- Holds the bearing bush of a swinging crank on the inside of a mower's side plate.
- Datum: the plate's inner face and the pivot's axis.
- Plate: 4 mm steel, with a 16.5 hole on the axis. Its top edge is folded inward, and the fold's underside runs 17 above the axis. The fold reaches 26 in from the plate's inner face, and its bend has an inside radius of 4.
- Bush: bronze, 20 outside, for a 16 mm pin. Its flange, 25 across and 2 thick, lies against the boss's free end.
- Crank: its face is 30 from the plate and needs 1 of play to the flange.
- Load: 1.9 kN across the axis when an actuator stalls, at the rear cranks 46 from the plate; slow swings of 45 degrees.
- Wet, dusty surroundings.
- 2,000 a year.

The boss has to hold a bush square to a thin plate. The 30 mm to the crank, less the flange and the play, leave a length of 27 mm. The bush is then supported over almost that whole length, and the mean pressure on the pin is low: 1,900 / (16 x 26) = 4.57 MPa. The rear cranks, though, load the pin 46 mm from the plate, which is 32 mm from the middle of that support. At the flange's end the pressure rises to 4.57 x (1 + 6 x 32 / 26) = 38 MPa, which phosphor bronze still bears in slow swings.

The outside is 25 mm, the same as the flange, so the flange is backed right to its rim. That leaves a 2.5 mm wall round the bush and 4.5 mm below the plate's fold. No welding torch gets into that gap, so the weld runs round the bottom and up both sides, over 240 degrees, and the top stays unwelded. With a throat of 3 mm its section modulus is 457 mm³ in the weakest direction. A stall at a rear crank puts 1,900 x 46 / 457 = 191 MPa on it, against about 208 MPa for a fillet weld on S235. A thicker boss would leave the torch still less room at the sides.

It is turned from S235, which welds well to the plate. Welding pulls the bore out of round, so it is turned 0.5 mm small and reamed to 20 mm afterwards. The bore stays free of powder, and all four edges are broken by 0.5 mm.

CAD program (FreeCAD, mm):

```python
"""Pivot boss."""

import FreeCAD as App
import Part
from FreeCAD import Vector

HALF_WIDTH, PLATE_T = 300, 4
LINK_T = 6
CRANK_Y = 260
BUSH_D, BUSH_FLANGE, PIVOT_BOSS_D = 20, 2, 25
BUSH_Y = CRANK_Y + LINK_T + 1
BOSS_L = HALF_WIDTH - PLATE_T - BUSH_Y - BUSH_FLANGE


def ring_profile(bore, outside, z0, z1, edge=0.5):
    """Half section of a ring with its four edges broken."""
    a, b = bore / 2, outside / 2
    return [(a + edge, z0), (b - edge, z0), (b, z0 + edge), (b, z1 - edge), (b - edge, z1), (a + edge, z1), (a, z1 - edge), (a, z0 + edge)]


def turned(*corners):
    """A solid of revolution about z from corners (r, z)."""
    points = [Vector(r, 0, z) for r, z in corners]
    face = Part.Face(Part.makePolygon(points + points[:1]))
    return face.revolve(Vector(0, 0, 0), Vector(0, 0, 1), 360)


BOSS_PROFILE = ring_profile(BUSH_D, PIVOT_BOSS_D, 0, BOSS_L)

result = turned(*BOSS_PROFILE)
Part.show(result)
```
